This panel closes the lower right front corner of a floor scrubber robot and lets a depth sensor look out; from the floor midway between the drive wheels, as (right, ahead, up) in mm, its corners are (128, 582, 305), (85, 582, 285), (62, 577, 186), (156, 543, 181), (273, 448, 178) and (310, 447, 286), with neighbouring panels along all but the lower edges. Two steel tabs, with front faces at (83, 552, 220) and (254, 458, 220), have rubber grommets for 5 mm snap studs, and the sensor's face, centred at (185, 473) and turned 23° outward, has a window 110 × 34 mm centred 241 up. The panel must pull off forward for service, stands knocks and splashes, and is needed 1,200 times a year.

A faceted skin with a deep opening suits injection moulding at this volume. I use ABS, painted, and let everything release straight ahead. The skin is 3.4 mm thick in that direction and stops 0.4 mm short of each seam line.

The sensor looks through a pocket about 58 mm high and up to about 140 mm wide. Outside, a short hood brings its mouth to one plane; inside, a throat runs back and ends about 17 mm ahead of the sensor, so a knocked panel does not touch it. Both are drafted by 0.7°, and a plug on the mould's cavity forms the hole. The throat's wall is 2.8 mm. The hood's wall, whose draft starts at the nose, grows from 2.7 mm at its inner end to 4.8 mm at its outer end; beside a skin of 3 mm or less that is too thick, and is likely to leave sink marks. Before the mould is cut, the hood's outside must be drafted from its own mouth instead, 2.7 mm off the hole there, which keeps the wall to about 3 mm. The roots are rounded.

Two bosses with 3.5 mm pilot holes take the snap studs. They end 3.5 mm short of the tabs, for the stud's collar and the grommet's flange.

CAD program (CadQuery, mm):

```python
"""Right chin, drawn as the left one and mirrored. The origin lies on the floor midway between the drive wheels; x points to the machine's left, y to its rear."""

import math
import cadquery as cq
from cadquery import Vector

Y = Vector(0, 1, 0)
PLATE = 4.76


def facet(a, b, c, inside=(0, -200, 600)):
    """The plane through three points, facing away from inside."""
    a, b, c = Vector(a), Vector(b), Vector(c)
    normal = (b - a).cross(c - a).normalized()
    return cq.Plane(a, normal=normal if normal.dot(a - Vector(inside)) > 0 else normal * -1)


def on(plane, x, z):
    """The point of a plane that has the two given coordinates."""
    start = Vector(x, 0, z)
    return start + Y * ((plane.origin - start).dot(plane.zDir) / Y.dot(plane.zDir))


def half(plane, depth):
    """The room on one side of a plane: in front of it, or behind it if depth is negative."""
    return cq.Workplane(plane).rect(1000, 1000).extrude(depth)


def rooted(wall, feature, r):
    """A wall with a feature that stands on it, and a radius round the feature's root."""
    old = cq.Compound.makeCompound(wall.edges().vals() + feature.edges().vals())

    def is_new(edge):
        return old.distance(cq.Vertex.makeVertex(*edge.positionAt(0.5).toTuple())) > 1e-3

    return wall.union(feature).edges().filter(is_new).fillet(r)


WALL, GAP = 3, 0.4  # mouldings, and half a seam between two of them
ROOT_R = WALL / 2  # in the inside corners between a moulding's walls
SKIN = 3.4  # thickness of the front panels, along y
SEAM_Z, BELT_Z, SILL_Z, NOSE_Y = 853, 286, 178, -582
NOSE_TIP, CHIN_TOP, CHIN_LOW = Vector(128, NOSE_Y, 305), Vector(85, NOSE_Y, 285), Vector(62, -577, 186)
PEAK, SHOULDER, HIP = Vector(213, -495, 816), Vector(269, -448, SEAM_Z), Vector(333, -429, BELT_Z)
SILL = Vector(301, -426, SILL_Z)
CORNER = facet(PEAK, SHOULDER, HIP)
JOWL = on(CORNER, x=310, z=BELT_Z)
JOWL_LOW = on(facet(JOWL, HIP, SILL), x=273, z=SILL_Z)
CHIN_OUT, CHIN_MID, CHIN_SILL = Vector(263, -484, 256), Vector(194, -521, 202), Vector(156, -543, 181)
CHIN_FACETS = [
    (NOSE_TIP, CHIN_TOP, CHIN_OUT), (NOSE_TIP, CHIN_OUT, JOWL), (CHIN_TOP, CHIN_MID, CHIN_OUT), (CHIN_TOP, CHIN_LOW, CHIN_MID),
    (CHIN_LOW, CHIN_SILL, CHIN_MID), (CHIN_OUT, JOWL_LOW, JOWL), (CHIN_OUT, CHIN_MID, JOWL_LOW), (CHIN_MID, CHIN_SILL, JOWL_LOW),
]


def skin(start, end):
    """What lies from start to end behind the facets, measured along y."""
    prisms = []
    for corners in CHIN_FACETS:
        rim = cq.Wire.makePolygon([p + Y * start for p in corners], close=True)
        prisms.append(cq.Solid.extrudeLinear(cq.Face.makeFromWires(rim), Y * (end - start)))
    return cq.Workplane(obj=prisms[0].fuse(*prisms[1:]).clean())


def window(corners):
    """The room along y inside an outline, which is given by points in space."""
    return (
        cq.Workplane("XZ")
        .polyline([(p.x, p.z) for p in corners])
        .close()
        .offset2D(-GAP, "intersection")
        .extrude(800)
    )


BASE_Z = 190  # underside of the plate
TAB_HOLE, BOSS_D, PILOT, STUD_COLLAR = 25, 7.6, 3.5, 2
BOSS = 17
GROMMET_FLANGE = 1.5
BASE_UP = BASE_Z + PLATE + TAB_HOLE
BOSS_ENDS = [(83, -552), (254, -458)]  # x and y where the bosses meet their tabs


def boss(x, y, length=BOSS + 10):
    """A drafted boss from its end into the wall; its pilot hole is cored down to the wall."""
    end = Vector(x, y - STUD_COLLAR - GROMMET_FLANGE, BASE_UP)

    def cone(d, sign):
        return cq.Workplane(obj=cq.Solid.makeCone(d / 2, (d + sign * length / 50) / 2, length, end, Y * -1))

    return cone(BOSS_D, 1).intersect(skin(1.5, 80)).cut(cone(PILOT, -1).intersect(skin(2, 90)))


POCKET = [(109, 269, 11), (101, 211, 11), (216, 208, 14), (256, 262, 9)]  # mouth of a corner pocket, in x and z
POCKET_MOUTH = facet((100, -579, 240), (254, -503, 240), (100, -578, 210))
POCKET_BACK = facet((100, -528, 240), (254, -462, 240), (100, -528, 210))
CHIN_CREASE = facet(CHIN_TOP, CHIN_MID, CHIN_TOP + Y)  # the roots' radii are mitred here


def pocket(grow, taper, length=140):
    """A drafted body along a corner pocket, from the nose inward."""
    face = cq.Face.makeFromWires(cq.Wire.makePolygon([Vector(x, NOSE_Y, z) for x, z, _ in POCKET], close=True))
    for x, z, r in POCKET:
        corner = min(face.Vertices(), key=lambda v: (v.Center() - Vector(x, NOSE_Y, z)).Length)
        face = face.fillet2D(r, [corner])
    rim = face.outerWire()
    near = rim.offset2D(grow, "intersection")[0] if grow else rim
    far = rim.offset2D(grow - length * math.tan(math.radians(taper)), "intersection")[0]
    return cq.Workplane(obj=cq.Solid.makeLoft([near, far.translate(Y * length)], True))


def make_left_chin():
    wall = skin(0, SKIN).intersect(window((NOSE_TIP, CHIN_TOP, CHIN_LOW, CHIN_SILL, JOWL_LOW, JOWL)))
    hood = pocket(2.6, -0.7).intersect(half(POCKET_MOUTH, -500)).intersect(skin(-60, 1.5))
    throat = pocket(2.8, 0.7).intersect(half(POCKET_BACK, 500)).intersect(skin(1.5, 120))
    brow = (NOSE_TIP + CHIN_OUT) * 0.5 + Y * SKIN  # the fold behind the brow
    wall = wall.edges(cq.selectors.NearestToPointSelector(brow.toTuple())).fillet(ROOT_R)
    wall = rooted(wall, throat, 1)
    upper, lower = (
        rooted(wall.intersect(half(CHIN_CREASE, depth)), hood.intersect(half(CHIN_CREASE, depth)), ROOT_R)
        for depth in (500, -500)
    )
    chin = upper.union(lower).cut(pocket(0, 0.7))
    for x, y in BOSS_ENDS:
        chin = chin.union(boss(x, y))
    return chin


piece = make_left_chin()

result = piece.mirror("YZ")
```
